Directly after a servo's motor, this gear makes the first reduction and passes the motion on, turning freely on a fixed 1.2 mm pin at up to 3,600 rpm, in grease and damp air. With heights from the seat on which it lies, an 11-tooth pinion (module 0.2, shifted +0.45) drives it from 6.3 mm away, between -0.55 and 1.15 mm, with 2 N; it drives a 48-tooth wheel (module 0.2, shifted -0.45) 6 mm away, between 1.25 and 2.25 mm, with 7 N, and carries a thrust washer at 2.5 mm. A 4.5 mm shaft stands 7.9 mm from the pin, and the yearly need is 20,000.

The centre distances settle the teeth: 52 on the wheel and 12 on the pinion, both of module 0.2. The pinion is shifted by +0.45, which keeps its 12 teeth from being undercut.

At 10.68 mm across, the wheel passes the neighbouring shaft by 0.31 mm. It is 1 mm thick and stays 0.25 mm under the next wheel. The pinion is 1.5 mm long and overlaps its partner by 0.25 mm at each end.

Only 0.39 mm of metal remains between tooth gap and bore, and the bore runs fast, so I use hardened 42CrMo4. Metal injection moulding gives wheel and pinion in one piece. The bore is broached to 1.21 mm before hardening, for a close running fit on the pin.

The model, in build123d:

```python
"""First gear."""

from collections import namedtuple
from math import acos, cos, pi, radians, sin, tan
from build123d import *

Gear = namedtuple("Gear", "teeth module shift addendum dedendum backlash angle", defaults=(20,))
WHEEL_1 = Gear(52, 0.2, -0.45, 1.15, 1.4, 0.05)
PINION_1 = Gear(12, 0.2, 0.45, 1, 1.5, 0.01)
ROOT_ROUND = 0.2  # depth of the round in each tooth gap, in modules
GEAR_BORE = 1.21
SHIM_T = 0.2
BORE_LEAD = 0.1
WHEEL_1_Z, WHEEL_1_T = 0.95, 1
WHEEL_3_Z = 6.65
PINION_3_L = 3
STACK_Z = WHEEL_3_Z - PINION_3_L - SHIM_T  # top of this gear, under its bronze thrust washer; the Z heights here count from a plane 0.95 below the gear's seat


def level(z):
    return Plane.XY.offset(z)


def tip_d(gear):
    return gear.module * (gear.teeth + 2 * gear.addendum + 2 * gear.shift)


def root_d(gear):
    return gear.module * (gear.teeth - 2 * gear.dedendum + 2 * gear.shift)


def section(*corners):
    """Half section of a round piece, from (diameter, height) corners."""
    with BuildSketch(Plane.XZ) as half:
        Polygon(*[(d / 2, z) for d, z in corners], align=None)
    return half.sketch


def gap_on_x(gear):
    """The turn that sets a tooth gap on the line of centres."""
    return 180 / gear.teeth


def toothed(gear, z, inner_d=0, turn=0):
    """Involute outline with a tooth on +x; the flanks are arcs through three points of the involute. Roots are round, or flat at inner_d."""
    base = gear.module * gear.teeth / 2 * cos(radians(gear.angle))
    tip, root = tip_d(gear) / 2, inner_d / 2 or root_d(gear) / 2 + ROOT_ROUND * gear.module
    thick = gear.module * (pi / 2 + 2 * gear.shift * tan(radians(gear.angle))) - gear.backlash
    involute = lambda a: tan(a) - a
    half = lambda r: thick / (gear.module * gear.teeth) + involute(radians(gear.angle)) - involute(acos(min(base / r, 1)))
    start, pitch = max(root, base + 0.01), 2 * pi / gear.teeth
    at = lambda r, side, by=0: (r * cos(by + side * half(max(r, start))), r * sin(by + side * half(max(r, start))))
    with BuildLine(mode=Mode.PRIVATE) as tooth:
        for side in (-1, 1):
            ThreePointArc(at(start, side), at(0.55 * start + 0.45 * tip, side), at(tip, side))
            if start > root:
                Line(at(root, side), at(start, side))
        ThreePointArc(at(tip, -1), at(tip, 0), at(tip, 1))
        if inner_d:
            Line(at(root, 1), at(root, -1, pitch))
        else:
            ThreePointArc(at(root, 1), at(root_d(gear) / 2, 0, pitch / 2), at(root, -1, pitch))
    with BuildSketch(level(z)) as plan:
        make_face([edge.rotate(Axis.Z, turn + 360 * k / gear.teeth) for k in range(gear.teeth) for edge in tooth.edges()])
    return plan.sketch


def gear_bore(foot, top, bore):
    """Half section of a running bore, with a lead-in at each end."""
    mouth = bore + 2 * BORE_LEAD
    return section((0, foot), (mouth, foot), (bore, foot + BORE_LEAD), (bore, top - BORE_LEAD), (mouth, top), (0, top))


bore = GEAR_BORE
wheel = WHEEL_1
wheel_t = WHEEL_1_T
pinion = PINION_1
height = STACK_Z - WHEEL_1_Z
bore = bore

with BuildPart() as gear:
    extrude(toothed(wheel, 0), wheel_t)
    extrude(toothed(pinion, wheel_t, turn=gap_on_x(pinion)), height - wheel_t)
    revolve(gear_bore(0, height, bore), Axis.Z, mode=Mode.SUBTRACT)

result = gear.part
```
